Front cover of a wall-mounted fuse box. The fuses behind it must be visible without opening it. Heights are from the face that seats on the box's 640 x 440 mm rim.

- Switch fronts stand 44 mm high; the cover may reach 73 mm.
- A foam bead, 4 mm wide, reaches from 5 mm below the seat to 1.5 mm above. Squeeze it 35 to 50% at the screws.
- The bead runs 6.5 mm inside the rim, cuts the corners from 42 mm, and steps 10 mm inward past a pier of the box at the middle of top and bottom. The inner run of each step is 66 mm long, and its flanks slope at 45°.
- Four captive screws, 614 x 414 mm apart: heads 18.5 mm wide and 9 mm high seat at 42.5 mm; shanks 15 mm; sprung collars of 16.5 mm keep them from falling out.
- A sealing wire reaches each screw from the side at 36.5 mm.
- Class II, IP65, -25 to +40 °C; 2,000 a year.

Seeing the fuses through the cover calls for a transparent material, so this is a moulding in smoked PC. The front is 3.5 mm thick. Its inner face lies 46.5 mm above the seat, 2.5 mm clear of the switches.

A tongue 1.6 mm high and 2 mm wide follows the bead. With the bead's own 1.5 mm it presses 3.1 mm into 6.5 mm of foam, or 48%. The wall above the tongue turns inward at the corners with the bead, which leaves the screw tubes outside the sealed space. The screws then need no seals of their own. Between screws 614 mm apart the long sides will bow, so the squeeze midway has to be tested.

Each tube has a 3 mm shelf for the screw head. Its 15.4 mm hole passes the shank but catches the 16.5 mm collar, and the tube is wider behind it so that the collar can rise. The tubes bring the height to 52 mm. Small windows for the sealing wire face left and right, and need two slides.

CAD program (CadQuery, mm):

```python
"""Lid. Z = 0 is the face that seats on the base's rim."""

import math

import cadquery as cq

DRAFT = 0.5
WIDTH, HEIGHT, DEPTH = 640, 440, 179
BASE_DEPTH = 127
POST_INSET = 13
SEAL_INSET, SEAL_CORNER = 6.5, 42
SEAL_PIER_HALF, SEAL_PIER_STEP = 33, 10
SEAL_R = 6
TONGUE_W, TONGUE_H, TONGUE_DRAFT = 2, 1.6, 12  # squeezes the bead by 3.1 (48%) at the screws, and by 29 to 36% midway, where the lid bows
LID_DEPTH = DEPTH - BASE_DEPTH
LID_FRONT = 50
LID_INSET, LID_FRONT_T, LID_DRAFT, LID_EDGE_R, LID_INNER_R = 5, 3.5, 1, 1.5, 1
LID_FLANGE_INSET, LID_FLANGE_T = 1.5, 4
GUSSET_TIP, RECESS_HALF, RECESS_DEPTH = 39.5, 40, 7.5
DIMPLE_D, DIMPLE_DEPTH, GATE_PAD_D = 12, 0.5, 14
TUBE_D, TUBE_BORE, TUBE_WAIST, TUBE_STEP = 24, 19.5, 18.6, 27
SHELF_Z, SHELF_T, SHELF_HOLE = 42.5, 3, 15.4
SEALING_HOLE = 3
SEALING_Z = 36.5
SEALING_TUBE_Y = 6.5
POST = (WIDTH / 2 - POST_INSET, HEIGHT / 2 - POST_INSET)


def rounded(sketch, r):
    """The outline of a sketch, with all its corners rounded."""
    return sketch.reset().vertices().fillet(r).reset().wires().val()


def disc(d):
    return cq.Wire.makeCircle(d / 2, cq.Vector(0, 0, 0), cq.Vector(0, 0, 1))


def poly(points):
    return cq.Sketch().polygon([*points, points[0]])


def with_mirror(points):
    """The left half of an outline, followed by its right half, from the points of the right half."""
    return [*((-x, y) for x, y in points), *reversed(points)]


def box_outline(inset, r):
    return rounded(cq.Sketch().rect(WIDTH - 2 * inset, HEIGHT - 2 * inset), r)


def pad(outline, start, end, draft=DRAFT, r=0):
    """Extrudes an outline between two heights. It narrows toward the end by its draft, and r rounds the end's edges."""
    prism = cq.Workplane(obj=outline).toPending().extrude(end - start, taper=draft)
    if r:
        prism = prism.faces(">Z" if end > start else "<Z").edges().fillet(r)
    return prism.translate((0, 0, start))


def in_quarters(body):
    """A body in the upper right quarter, seen from the front, and its images in the other three."""
    return body.mirror("YZ", union=True).mirror("XZ", union=True)


def at_posts(body):
    return in_quarters(body.translate((*POST, 0)))


def seal_outline(grow):
    """All inside the lid seal's middle line, grown outward. The line passes inside the posts and piers."""
    x, y = WIDTH / 2 - SEAL_INSET, HEIGHT / 2 - SEAL_INSET
    upper = [(SEAL_PIER_HALF, y - SEAL_PIER_STEP), (SEAL_PIER_HALF + SEAL_PIER_STEP, y), (WIDTH / 2 - SEAL_CORNER, y), (x, HEIGHT / 2 - SEAL_CORNER)]
    line = rounded(poly(with_mirror([*upper, *((a, -b) for a, b in reversed(upper))])), SEAL_R)
    return line.offset2D(grow, "arc")[0]


inside, ceiling = SEAL_INSET + TONGUE_W / 2, LID_FRONT - LID_FRONT_T

lid = pad(box_outline(LID_INSET, POST_INSET - LID_INSET), 0, LID_FRONT, LID_DRAFT, LID_EDGE_R)
lid = lid.union(pad(box_outline(LID_FLANGE_INSET, POST_INSET - LID_FLANGE_INSET), 0, LID_FLANGE_T, LID_DRAFT))
flange_top = lid.faces("|Z").faces(">Z[1]").val()
lid = lid.newObject(flange_top.innerWires()[0].Edges()).fillet(LID_INNER_R)
lid = lid.union(at_posts(pad(disc(TUBE_D), 0, LID_DEPTH, LID_DRAFT)))
lid = lid.cut(pad(seal_outline(-TONGUE_W / 2), 0, ceiling, LID_DRAFT, LID_INNER_R))

# The tongue narrows from both sides toward its tip
tongue_slope = TONGUE_H * math.tan(math.radians(TONGUE_DRAFT))
tongue = (
    pad(seal_outline(TONGUE_W / 2), 0, -TONGUE_H, TONGUE_DRAFT)
    .cut(pad(seal_outline(tongue_slope - TONGUE_W / 2), -TONGUE_H, 0, TONGUE_DRAFT))
    .faces("<Z")
    .edges()
    .fillet(TONGUE_W / 4)
)
lid = lid.union(tongue)

# Pockets outside the sealing wall, round the screw tubes and over the piers
gusset = poly(
    [
        (WIDTH / 2 - inside, HEIGHT / 2 - inside),
        (WIDTH / 2 - GUSSET_TIP, HEIGHT / 2 - inside),
        (WIDTH / 2 - inside, HEIGHT / 2 - GUSSET_TIP),
    ]
).push([POST]).circle((TUBE_D - 1) / 2, mode="s")
recess = poly(
    with_mirror(
        [
            (RECESS_HALF, HEIGHT / 2 - inside),
            (RECESS_HALF - RECESS_DEPTH, HEIGHT / 2 - inside - RECESS_DEPTH),
        ]
    )
)
lid = lid.cut(in_quarters(pad(rounded(gusset, LID_EDGE_R), 0, ceiling, r=LID_INNER_R)))
lid = lid.cut(pad(rounded(recess, LID_EDGE_R), 0, ceiling, r=LID_INNER_R).mirror("XZ", union=True))

# Screw tubes: the head bears on a shelf, behind which the screw's collar has room to rise
bore = (
    pad(disc(TUBE_BORE), 0, TUBE_STEP)
    .union(pad(disc(TUBE_WAIST), TUBE_STEP, SHELF_Z - SHELF_T, r=LID_INNER_R / 2))
    .union(pad(disc(SHELF_HOLE), SHELF_Z, SHELF_Z - SHELF_T, 0))
    .union(pad(disc(TUBE_BORE), LID_DEPTH, SHELF_Z))
)
lid = lid.cut(at_posts(bore))

# Windows for a sealing wire in the screw tubes
window = (
    cq.Workplane("YZ", origin=(WIDTH / 2, HEIGHT / 2 - POST_INSET + SEALING_TUBE_Y, SEALING_Z))
    .sketch()
    .rect(SEALING_HOLE, SEALING_HOLE)
    .vertices()
    .fillet(0.6)
    .finalize()
    .extrude(3 - POST_INSET, taper=DRAFT)
)
lid = lid.cut(in_quarters(window))

# Dimple round the gate, and a pad behind it
lid = lid.cut(pad(disc(DIMPLE_D), LID_FRONT, LID_FRONT - DIMPLE_DEPTH, 30))
lid = lid.union(pad(disc(GATE_PAD_D), ceiling, ceiling - DIMPLE_DEPTH, 30))

result = lid
```
